This peg joins a toy robot's arm to its torso. A lever on it swings the arm as the toy walks, yet the arm can be reset by hand.

Datum: the robot's middle plane, along the shoulder axis (mm).

- Torso, split front and rear: a fork 5.35 wide, open to the front, at 19.8 to 21.2; an 11.05 bore at 34.4 to 35.8; a 14.2 bore at 41.7 to 44.3, with a 17 mm recess inside it.
- Lever: 28 to 34, with a 5.4 bore from 31 on, pushed outward by an 11 N spring that needs a seat at 24. It has 0.6 of room to lift, and should click with the arm hanging and level.
- Arm, also split front and rear: from 44.6 outward, with a 10 bore up to 46.8; it must not turn on the peg.
- Hand setting ends 45° back and 135° forward, against ABS ribs of the torso at 35.4 to 39.5, which start 5.7 from the axis.
- Two 0.7 mm wires pass along the axis.
- Pull 90 N; forced against a stop, 14.4 N m.
- No grease; 200,000 a year.

Both housings split through the axis, so flanges can be trapped and no fastener is needed. A 16.6 mm flange sits inside the torso and a 14.8 mm one inside the arm. Acetal runs dry in ABS.

The peg bears at both ends, a 14 mm journal and a 5.2 mm spigot. Over 24.5 mm their play lets it tilt only 0.4° up and down. The fork is open to the front, so an arm pushed back can tilt 1.3°, until the shank meets the 11.05 mm bore. Three dogs on the 14.8 mm flange drive a ring on the tail, and two wings of that ring, 22 mm across, key the arm. They cross its seam, so torque doesn't wedge the halves apart.

Crossed ridges 0.5 mm high face the lever and give a click each quarter turn, within its 0.6 mm of room. A groove takes a clip and washer for the spring's seat. The 2 mm bore passes both wires and opens to 7.2 mm toward the arm.

A quarter-circle lug ends the half turn. It meets the ribs over about 2.6 × 2.9 mm, so 14.4 N m would give some 270 MPa, and the ABS ribs crush at roughly 3 N m. A bigger lug wouldn't do, as 14.4 N m would also put some 110 MPa of shear in the bored 9.85 mm tail, far more than acetal bears. So the arm slips first.

A 54 N spring in the arm presses the ring on the flange. The dogs slope 45° at 6.2 mm radius; with friction of 0.2 they pass 1.5 × 6.2 mm × 54 N = 0.50 N m. Drag on the wings makes that 0.63 and drag under the flange adds 0.08, so the arm slips at about 0.7 N m, or 0.8 as the dogs lift the spring: ten times the clicks' 0.07 N m, and a quarter of what the ribs bear. Up to there the arm doesn't turn on the peg. Forced harder it does, against the brief, and the lead engineer is asked to accept that, as an arm held firm would break the ribs.

The dogs stand 90, 120 and 150° apart. They mesh fully only once a turn, which brings the stops back to their places; in between, friction holds the arm at 0.15 N m. Two mould halves wouldn't release such dogs, so the slide that cores the bore forms them, and the tail tapers 0.1 mm for it. The tail has 0.15 mm of play in the arm's 10 mm bore, and the spring holds the flange flat there.

Nothing ends the slipping, and an arm turned on and on would twist the wires off. So they end in a 2.5 mm jack plug, which turns freely in a socket in the arm. Its moulded grip is pressed into the tail's bore.

The arm's designer is asked for these:

- The ring, of nylon, from 48.7 to 51.2, with a 10 bore and notches for the dogs.
- Its spring: 1.3 wire, 13.2 outside, 2.5 active coils, 17.5 long and 9.7 when fitted. A fork holds it shut while the peg is laid in.
- The wall round the tail's end moved from 53.9 to 60.9, with a 9.9 bore, as the spring's seat.
- Ribs 3.3 apart in both halves, between which the 3.2 thick wings slide.
- A nest for the socket, from 63 to 77.

The part in FreeCAD (millimetres):

```python
"""Shoulder peg."""

import FreeCAD as App
import Part
from FreeCAD import Vector

ORIGIN, X_AXIS = Vector(0, 0, 0), Vector(1, 0, 0)
ARM_X = 65
ARM_BACK = 45  # an arm is set by hand from this far back, through half a turn
POD = [
    (162, -16.5, 12.5, 13, 2.8), (166, -20, 15.5, 16.5, 2.8), (176, -20.4, 17, 18.5, 2.8), (188, -20.4, 17, 18.5, 2.8),
    (192.5, -19.6, 15.8, 17.2, 2.8), (199, -14.4, 12.6, 13.8, 2.3),
]
JOURNAL_D, JOURNAL_FLANGE, JOURNAL_X = 14, 16.6, (41.7, 44.3)
DOGS, DOG_H = (0, 90, 210), 0.8  # places in degrees, uneven so that they mesh once a turn, and height
DETENT_X = 34
DETENT_H = 0.5
SPIGOT_X = 24
SPIGOT_END = 19.2
SPIGOT_D = 5.2
STOP_LUG_X = 36.6
WASHER, CLIP, WIRE_BORE = (10, 5.3, 1), (9, 4, 0.7), 2  # outside, bore and thickness of ISO 7089 M5 and DIN 6799 4
PEG_SHANK, PEG_TAIL, PEG_FLANGE_X, PEG_END = 10.8, 9.85, ARM_X + POD[2][1] + 4, 63  # the tail turns in the arm when that is forced


def prism(points, along):
    """An outline extruded along a vector."""
    return Part.Face(Part.makePolygon(points + points[:1])).extrude(along)


def turned(profile, angle=360):
    """A profile of (radius, x) turned about the X axis, starting at +Z."""
    points = [Vector(x, 0, r) for r, x in profile]
    return Part.Face(Part.makePolygon(points + points[:1])).revolve(ORIGIN, X_AXIS, angle)


def detent(x, half):
    """Crossed ridges of 90 degrees on the shoulder's axis, lower than the lever's room to lift: the arm clicks in hanging and level."""
    foot, top = DETENT_H + 0.7, x - DETENT_H
    corners = [(x + 0.4, foot), (x + 0.4, -foot), (top, -0.3), (top, 0.3)]
    ridge = prism([Vector(u, -half, v) for u, v in corners], Vector(0, 2 * half, 0))
    return ridge.fuse(ridge.rotated(ORIGIN, X_AXIS, 90))


def stop_lug():
    """A sector on the peg's shank, to the rear while the arm hangs."""
    r, end = JOURNAL_FLANGE / 2 - 0.02, JOURNAL_X[0] - 1.5
    profile = [(PEG_SHANK / 2 - 0.5, STOP_LUG_X - 0.05), (r, STOP_LUG_X), (r, end), (PEG_SHANK / 2 - 0.5, end)]
    sector = turned(profile, 2 * (90 - ARM_BACK))
    return sector.rotated(ORIGIN, X_AXIS, ARM_BACK - 180)  # centred on +Y


def dogs():
    """Ridges of 90 degrees on the flange's outer face, over which the arm's sprung ring slips before the torso's ribs crush."""
    foot, base, top = DOG_H + 0.6, PEG_FLANGE_X - 0.3, PEG_FLANGE_X + DOG_H
    corners = [(base, foot), (base, -foot), (top, -0.3), (top, 0.3)]
    ridge = prism([Vector(u, v, 4.5) for u, v in corners], Vector(0, 0, 7.2 - 4.5))
    return [ridge.rotated(ORIGIN, X_AXIS, angle) for angle in DOGS]


def peg_bore():
    """The wires run along the axis to a jack plug in the tail's mouth; the lug keeps their twist to half a turn."""
    r, step = WIRE_BORE / 2, DETENT_X + 1.8
    return turned(
        [(0, SPIGOT_END - 1), (r, SPIGOT_END - 1), (r + 0.17, step), (3.6, step), (3.85, PEG_END + 1), (0, PEG_END + 1)]
    )


def make_shoulder_peg():
    inner, outer = JOURNAL_X
    r, shank, tail, flange = JOURNAL_D / 2, PEG_SHANK / 2, PEG_TAIL / 2, PEG_FLANGE_X - 1.7
    spigot, groove, seat = SPIGOT_D / 2, CLIP[1] / 2, SPIGOT_X - WASHER[2]
    profile = [(0, SPIGOT_END), (spigot - 0.3, SPIGOT_END), (spigot, SPIGOT_END + 0.3), (spigot, seat - CLIP[2] - 0.05)]
    profile += [(groove, seat - CLIP[2]), (groove, seat + 0.1), (spigot, seat + 0.15)]  # groove for the clip
    profile += [(spigot, DETENT_X), (shank, DETENT_X + 0.05), (shank, inner - 1.9)]
    profile += [  # runs in the torso
        (JOURNAL_FLANGE / 2, inner - 1.75), (JOURNAL_FLANGE / 2, inner - 0.25), (r, inner - 0.15), (r, outer + 0.05), (tail, outer + 0.15),
    ]
    # is trapped in the upper arm
    profile += [(tail, flange), (7.4, flange + 0.1), (7.4, PEG_FLANGE_X - 0.15), (tail, PEG_FLANGE_X), (tail - 0.05, PEG_END - 0.1), (0, PEG_END)]
    peg = turned(profile).multiFuse([detent(DETENT_X, 5.1), stop_lug(), *dogs()]).removeSplitter()
    return peg.cut(peg_bore())


result = make_shoulder_peg()
Part.show(result)
```
